A spinning laser scanner of 0.5 kg stands on the roof of a robot's cabinet and needs a mount that lifts its view over the roof's edges, 200 mm away at each side. The scanner's foot is 90 mm across, with four M4 threads 8 mm deep at (±24, ±24) from its axis, a plug 13 mm square pointing down at the centre, and its window's middle 54 mm above the foot. The roof is 1.52 mm sheet with a 44 mm hole on the same axis and clearance holes for M4 at (±45, ±30), reached only from below. Indoor use, with shaking from driving; 50 a year.

Both sets of screws have to go in from below: the scanner's before the mount is on the roof, the roof's afterwards. So the two patterns need separate places and a block thick enough for both.

I mill it from 6061-T6, 15 mm high. The window's middle then stands 69 mm above the roof, and the view to the side can dip 19 degrees before it meets the edge, against 15 without the block.

The base is 104 mm square and 12 thick, tapped M4 right through for the roof screws. Above it a 92 mm disc, 3 mm high, carries the scanner's 90 mm foot.

The scanner's screws sit in 8 mm counterbores, 5 deep, so their heads stay clear of the roof. With 10 mm of metal left, M4x16 screws reach 6 mm into its threads. A 25 mm hole lets the plug and cable through. The block is milled from both sides.

The part in FreeCAD (millimetres):

```python
"""Lidar riser."""

import FreeCAD as App
import Part
from FreeCAD import Vector

CLEAR = {3: 3.4, 4: 4.5, 5: 5.5, 6: 6.6, 8: 9, 10: 11}


def grid(us, vs):
    return [(u, v) for u in us for v in vs]


RISER = 104
RISER_H = 15
RISER_SCREWS, LIDAR_SCREWS = grid((-45, 45), (-30, 30)), grid((-24, 24), (-24, 24))


def pins(d, start, end, spots=((0, 0),)):
    return [Part.makeCylinder(d / 2, end - start, Vector(u, v, start)) for u, v in spots]


plate = Part.makeBox(RISER, RISER, RISER_H - 3, Vector(-RISER / 2, -RISER / 2, 0))
plate = plate.makeFillet(6, [e for e in plate.Edges if e.BoundBox.ZLength > 1])

part = plate.multiFuse(pins(92, RISER_H - 3, RISER_H)).removeSplitter()
part = part.cut(pins(25, 0, RISER_H))
part = part.cut(pins(4, 0, RISER_H, RISER_SCREWS))
part = part.cut(pins(CLEAR[4], 0, RISER_H, LIDAR_SCREWS))
part = part.cut(pins(8, 0, 5, LIDAR_SCREWS))

result = part.removeSplitter()
Part.show(result)
```
